- This part joins a standard hobby servo to a flat crank link that lifts a toy bulldozer's scoop.
- Servo side: a spline of 25 teeth, 5.9 mm across, 5.4 at the roots and 3.8 high, with an M3 thread in its end. A fixed collar 13 mm wide lies at its foot.
- Link side: the link must lie flat, 7.2 mm beyond the spline's tip, to line up with the rest of the linkage.
- The link is 12 mm wide and 1.5 thick, with 3.4 mm holes 60 and 72 mm from its far pivot. That pivot must be 78.5 mm from the servo's axis. M3 screws, 6 mm long, come from the link's side.
- The centre screw's head is 5.7 mm wide and must stay below the link.
- Stall torque 0.4 N m. Pupils take it apart often.
- 20,000 a year.

The pivot distance puts the two screws 6.5 and 18.5 mm from the servo's axis. At stall the knee pushes across the link with 5.1 N, so the outer screw takes about 31 N and the inner one 25. Screws that are undone often need metal threads, so each boss, 8 mm wide, holds a brass insert 4 mm deep.

The link's offset makes the hub deep. It is 10.5 mm in all: a recess 6 mm wide and 6 deep for the centre screw's head, a 1.2 mm floor, and 3.3 mm of spline. That leaves 0.5 mm to the servo's collar.

The spline carries 0.4 N m at a radius of 2.8 mm, or 143 N. Over 25 teeth, 0.25 high and 3.3 deep, this is 7 MPa. Glass-filled nylon, PA6-GF30, keeps such small teeth stiff.

Between hub and bosses runs a plate only 2.2 mm thick and 12 wide. It is injection moulded, with hub, spline and bosses all in the core.

The model, in CadQuery:

```python
"""Servo horn. z = 0 is the face that the link lies on; the arm points to +x."""

import math
import cadquery as cq

PITCH = 12  # between the link's holes; the link is as wide
HOLE = 3.4  # ISO 273 clearance for M3
DRAFT = math.tan(math.radians(0.6))  # of hub, bosses and recess
ROOT_R = 0.7  # in the inside corners of mouldings
INSERT_D = 4
SPLINE_D = 5.9
SPLINE_ROOT_D = 5.4
SPLINE_TEETH = 25
HORN_T, HORN_DEPTH, HORN_HUB_D, HORN_FLOOR, HORN_RECESS_D, HORN_RECESS = 2.2, 10.5, 9.4, 1.2, 6, 6
HORN_HOLE_AT, HORN_BOSS_D, HORN_BOSS_L = 6.5, 2 * INSERT_D, 6.3
HORN_HOLES = [(HORN_HOLE_AT + k * PITCH, 0) for k in (0, 1)]


def polar(r, degrees):
    return r * math.cos(math.radians(degrees)), r * math.sin(math.radians(degrees))


def boss(d, height, root=ROOT_R):
    """It stands on z = 0, is rounded into that floor, and tapers to d at its top."""
    flank = (d / 2 + (height - root) * DRAFT, root)
    toe = (flank[0] + root, 0)
    dx, dy = polar(root, 225)
    return (
        cq.Workplane("XZ")
        .polyline([toe, (0, 0), (0, height), (d / 2, height), flank])
        .threePointArc((toe[0] + dx, root + dy), toe)
        .close()
        .revolve(360, (0, 0), (0, 1))
    )


def spline_outline():
    return [polar((SPLINE_D, SPLINE_ROOT_D)[k % 2] / 2, k * 180 / SPLINE_TEETH) for k in range(2 * SPLINE_TEETH)]


horn = (
    cq.Workplane("XY")
    .box(HORN_HOLE_AT + 2 * PITCH - 1, PITCH, HORN_T, centered=(False, True, False))
    .edges("|Z")
    .fillet(2.5)
    .translate((-PITCH / 2, 0, -HORN_T))
)
for at, d, length in (((0, 0), HORN_HUB_D, HORN_DEPTH), *[(at, HORN_BOSS_D, HORN_BOSS_L) for at in HORN_HOLES]):
    horn = horn.union(boss(d, length - HORN_T).rotate((0, 0, 0), (1, 0, 0), 180).translate((*at, -HORN_T)))

spline = (
    cq.Workplane("XY")
    .workplane(offset=-HORN_RECESS - HORN_FLOOR)
    .polyline(spline_outline())
    .close()
    .extrude(-HORN_DEPTH)
)
recess = cq.Solid.makeCone(
    HORN_RECESS_D / 2, HORN_RECESS_D / 2 + HORN_RECESS * DRAFT, HORN_RECESS, pnt=cq.Vector(0, 0, -HORN_RECESS)
)
horn = horn.cut(spline).cut(cq.Workplane(obj=recess))
horn = horn.pushPoints([(0, 0)]).hole(HOLE)
horn = horn.pushPoints(HORN_HOLES).hole(INSERT_D)

result = horn
```
